- A drone's propeller has two folding blades, each on an upright pin in the hub. This part holds the pins' upper ends and keeps the blades on.
- Datum: the rotor's axis, with z = 0 on the hub's rib, where this part sits. All in mm.
- Pins: 6 in diameter, at y = ±39, standing up to z = 4.5.
- Rib: M4 threads at y = ±24.
- Washers: one of 18 on each blade's root, with its top at z = −0.3.
- An O-ring of 2.5 cord lies round each pin. It must be squeezed by about 0.5 onto the washer, to give the blade some friction.
- Four M3 hub screws at (±11, ±11) must be reachable from above.
- Load: each blade pulls outward with 1.3 kN at full speed, and half of it comes to this end of the pin.
- Crop chemicals and rain. 1,800 a year.

The two blades pull against each other, so the cover is a tie between the pins. It is milled from 6061-T6 flat bar in two set-ups and anodised. The pin holes must match the hub's, which milling gives directly.

It is a bar 3 mm thick with a rib that brings the middle to 6 mm. At the pin holes, its weakest section, about 62 mm² remain, so 650 N makes only 10.5 MPa. The pin holes are 6.1 mm wide and 4.9 mm deep: the pins end 0.4 mm short of the bottom, and the cover sits on the hub's rib and not on them.

Round each pin hole is a seat 12.2 mm wide and 1.7 mm deep. With the 0.3 mm gap to the washer, the O-ring has 2 mm of height and is squeezed by 0.5 mm.

Between the screws the bar narrows from 21 to 15 mm, so a key passes it to the hub screws.

The model, in CadQuery:

```python
"""Hub cover."""

import cadquery as cq

CLEAR = {3: 3.4, 4: 4.5, 5: 5.5, 6: 6.6}    # clearance holes
HUB_W = 21
HUB_PAD = 30
HUB_RIB_W = 15
BLADE_PIVOT, COVER_SCREW = 39, 24
BLADE_PIN_D = 6
STACK_PLAY = 0.3
CORD_ROOM = 2
RING_SEAT_D = 12.2
COVER_T, COVER_RIB_T, COVER_RIB_W = 3, 6, 13


def mirrored(points):
    """The whole of an outline that is given for x >= 0."""
    return [*points, *((-x, y) for x, y in points[::-1] if x)]


BLADE_PIVOTS, COVER_SCREWS = [(0, BLADE_PIVOT), (0, -BLADE_PIVOT)], [(0, COVER_SCREW), (0, -COVER_SCREW)]


def hub_bar(middle, thickness):
    """A bar with round ends, of this width between the four screws."""
    side, pad = HUB_W / 2, HUB_PAD / 2
    return (
        cq.Workplane("XY")
        .polyline(mirrored([
            (side, -BLADE_PIVOT), (side, -pad - 6), (middle / 2, -pad + 1),
            (middle / 2, pad - 1), (side, pad + 6), (side, BLADE_PIVOT),
        ]))
        .close()
        .extrude(thickness)
        .edges("|Z")
        .edges(cq.selectors.BoxSelector((-side - 1, -pad - 7, -1), (side + 1, pad + 7, thickness + 1)))
        .fillet(6)
        .union(cq.Workplane("XY").pushPoints(BLADE_PIVOTS).circle(side).extrude(thickness))
    )


PIN_SEAT_D, PIN_SEAT_DEPTH, RING_SEAT_DEPTH = BLADE_PIN_D + 0.1, 4.9, CORD_ROOM - STACK_PLAY

cover_rib = (
    cq.Workplane("XY")
    .slot2D(2 * BLADE_PIVOT + COVER_RIB_W, COVER_RIB_W, 90)
    .extrude(COVER_RIB_T)
)

cover = (
    hub_bar(HUB_RIB_W, COVER_T)
    .union(cover_rib)
    .cut(cq.Workplane("XY").pushPoints(COVER_SCREWS).circle(CLEAR[4] / 2).extrude(COVER_RIB_T))
    .cut(cq.Workplane("XY").pushPoints(BLADE_PIVOTS).circle(PIN_SEAT_D / 2).extrude(PIN_SEAT_DEPTH))
    .cut(cq.Workplane("XY").pushPoints(BLADE_PIVOTS).circle(RING_SEAT_D / 2).extrude(RING_SEAT_DEPTH))
)

result = cover
```
